The open tub of a spraying drone's body needs a stiff rim, because its arms push up with 69 N each and put as much as 64 N m into each side wall. Measured from the tub's centre and its top flange, the flange's half outline has its corners at (0, -290), (78, -279), (108, -250), (258, -152), (349, -101), (350.5, -35), (344, 190), (322, 203), (104, 269) and (0, 271) mm, rounded to radii of 200, 14, 14, 30, 9, 60, 9, 20, 30 and 200 mm in that order, and a lip 8 mm high stands on it, 2.5 mm inside that line at its foot and 2.8 mm at its top. A removable cover rests 25 mm above the flange, with the corners of its edge at (0, -274), (76, -261), (260, -130), (286, -99), (308, 141), (295, 178), (96, 254) and (0, 258), rounded to radii of 200, 14, 30, 14, 30, 16, 30 and 200 mm in that order; nothing may reach more than 18 mm inside that edge, where batteries drop in, and 500 rims a year will meet rain and spray.

The rim has to stiffen the tub yet leave its middle open, so it is a ring with a folded section. A skirt stands on the flange, slopes inward to a flat seat for the cover, and ends in a lip turned 7 mm down round the opening. A flat ring of the same wall would bend far more easily.

It is injection moulded in PA6-GF30 with a 2.3 mm wall, which thins to 1.9 mm round the tub's lip, and to 1.6 mm at the back, where the skirt meets the seat. Everything draws straight up or down: the skirt widens toward its foot, and the turned lip has 1 degree of draft.

The skirt goes over the tub's lip with 0.5 to 0.6 mm for a gap-filling adhesive, and its lower 10 mm are nearly upright, so the whole 8 mm of the lip carries the bond. With the full 2.3 mm wall the gap would be 0.1 to 0.2 mm, which is too small for mouldings 701 mm wide: if shrinkage or moisture makes skirt and lip differ by only 0.1%, that is 0.7 mm, or 0.35 mm a side, and the skirt would not go on. So the skirt is 0.4 mm thinner here, where the bonded lip backs it, and such a difference still leaves 0.15 mm a side. The seat reaches 14 mm inside the cover's edge, within the 18 mm allowed. There are no screw holes, because the bond runs all the way round.

The part in CadQuery (millimetres):

```python
"""Shell deck. The top of the tub's flange lies at z = 486."""

import math
import cadquery as cq

DRAFT = 1
CHINE_Z = 486
SHOULDER_Z = 496
RIM_Z = 511
DECK_WALL = 2.3
BOND_ROOM = 0.4  # the skirt is this much thinner round the tub's lip, so that it goes on even if the two shrink differently
CHINE = [(0, -290, 200), (78, -279, 14), (108, -250, 14), (258, -152, 30), (349, -101, 9), (350.5, -35, 60), (344, 190, 9), (322, 203, 20), (104, 269, 30), (0, 271, 200)]
DECK_TOP = [(0, -277, 200), (77, -264, 14), (103, -244, 14), (259, -135, 30), (290, -100, 9), (297, -35, 60), (313, 156, 9), (301, 186, 20), (99, 264, 30), (0, 266, 200)]
DECK_LEDGE, DECK_LIP = 14, 7  # the cover's seat, and the turned lip round the opening
COVER = [(0, -274, 200), (76, -261, 14), (260, -130, 30), (286, -99, 14), (308, 141, 30), (295, 178, 16), (96, 254, 30), (0, 258, 200)]


def tan(degrees):
    return math.tan(math.radians(degrees))


def mirrored(half):
    """A whole outline from its +x half."""
    return half + [(-x, y, r) for x, y, r in reversed(half) if x]


def moved_in(corners, insets, ease):
    """The corners with each side moved in by its inset; radii follow by ease."""
    out = []
    for k, (x, y, r) in enumerate(corners):
        before, after = corners[k - 1], corners[(k + 1) % len(corners)]
        u = cq.Vector(x - before[0], y - before[1]).normalized()
        v = cq.Vector(after[0] - x, after[1] - y).normalized()
        turn = u.cross(v).z
        shift = (v * insets[k - 1] - u * insets[k]) * (1 / turn)
        out.append((x + shift.x, y + shift.y, r and max(r - math.copysign(1, turn) * ease, 0.4)))
    return out


def outline(corners, z=0, inset=0):
    """A closed wire of straights and arcs at height z."""
    corners = moved_in(corners, [inset] * len(corners), inset)
    points, n = [cq.Vector(x, y, z) for x, y, _ in corners], len(corners)
    sides = [points[(k + 1) % n] - points[k] for k in range(n)]
    turns = [sides[k - 1].getAngle(sides[k]) for k in range(n)]
    wanted = [corners[k][2] * math.tan(turns[k] / 2) for k in range(n)]
    room = [min(1, 0.98 * sides[k].Length / max(wanted[k] + wanted[(k + 1) % n], 1e-9)) for k in range(n)]
    back = [wanted[k] * min(room[k - 1], room[k]) for k in range(n)]
    edges = []
    for k, p in enumerate(points):
        u, v = sides[k - 1].normalized(), sides[k].normalized()
        if back[k]:
            edges.append(cq.Edge.makeTangentArc(p - u * back[k], u, p + v * back[k]))
        edges.append(cq.Edge.makeLine(p + v * back[k], points[(k + 1) % n] - v * back[(k + 1) % n]))
    return cq.Wire.assembleEdges(edges)


def skin(*wires):
    return cq.Workplane(obj=cq.Solid.makeLoft(list(wires), True))


def slab(corners, z0, z1, draft=DRAFT, inset=0):
    """The outline drawn from z0 to z1, narrowing by its draft."""
    return skin(outline(corners, z0, inset), outline(corners, z1, inset + abs(z1 - z0) * tan(draft)))


def deck_body(wall):
    chine, top = mirrored(CHINE), mirrored(DECK_TOP)
    skirt = wall and wall - BOND_ROOM
    return skin(
        outline(chine, CHINE_Z - bool(wall), skirt),
        outline(chine, SHOULDER_Z - 0.7 * wall, skirt + 0.4),
        outline(top, RIM_Z - wall, 0.4 * wall),
    )


result = (
    deck_body(0)
    .cut(deck_body(DECK_WALL))
    .union(slab(mirrored(COVER), RIM_Z - 1, RIM_Z - DECK_LIP, DRAFT, DECK_LEDGE - DECK_WALL))
    .cut(slab(mirrored(COVER), RIM_Z + 1, RIM_Z - DECK_LIP - 1, -DRAFT, DECK_LEDGE))
)
```
